This bar sets how far apart the two forks of a paddock stand are. It slides in a 14.5 mm square bore, 48.4 mm long, through an aluminium block. An M8 screw bears on it from above, halfway along the bore.

On its inboard end it carries a mild steel fork plate, 4 mm thick with a 10.4 mm hole. The back of that plate must be adjustable from 17 to 67 mm from the block's inboard face, with the screw's whole tip still on the bar. The load is 750 N at the plate, overload included. It comes from any direction square to the bar, as the stand tips.

With the plate 17 mm out, the other end may stick out of the block by 60 mm at most. The bar is pushed in from inboard, and stands in the rain. We need 4,000 a year.

The bore asks for 14 mm square stock. At full reach the moment at the block's face is 750 × 69 mm = 52 N m. The section modulus is 14³ / 6 = 457 mm³, which gives 113 MPa on the flats and about 160 across the corners. S235 yields at 235 MPa, and it welds to the fork.

The length follows from the screw. At 67 mm of reach the bar must run 24.2 mm to the screw's axis and 4 mm past it, 95 mm in all; I make it 97. With the fork 17 mm out, about 32 mm stands out on the other side.

A 10 mm spigot, 5.5 mm long, is turned on the inboard end. It centres the plate, and the shoulder behind it sets the plate square for welding. A turned chamfer on the free end takes off the corners, so the bar finds the bore. Zinc plating follows the welding.

The part in CadQuery (millimetres):

```python
"""Slide bar."""

import cadquery as cq

BAR, BAR_R, BAR_L = 14, 0.5, 97
BAR_END_D = BAR - 0.4
FORK_T = 4
SPIGOT_D = 10
SPIGOT_L = FORK_T + 1.5
SPIGOT_CHAMFER = 0.8

# turned chamfer on the free end
cone = (
    cq.Workplane("XZ")
    .polyline([(0, 0), (BAR_END_D / 2 + BAR_L, 0), (BAR_END_D / 2, BAR_L), (0, BAR_L)])
    .close()
    .revolve(360, (0, 0), (0, 1))
)

spigot = (
    cq.Workplane("XY")
    .circle(SPIGOT_D / 2)
    .extrude(-SPIGOT_L)
    .faces("<Z")
    .edges()
    .chamfer(SPIGOT_CHAMFER)
)

bar = (
    cq.Workplane("XY")
    .rect(BAR, BAR)
    .extrude(BAR_L)
    .edges("|Z")
    .fillet(BAR_R)
    .intersect(cone)
    .union(spigot)
)

result = bar
```
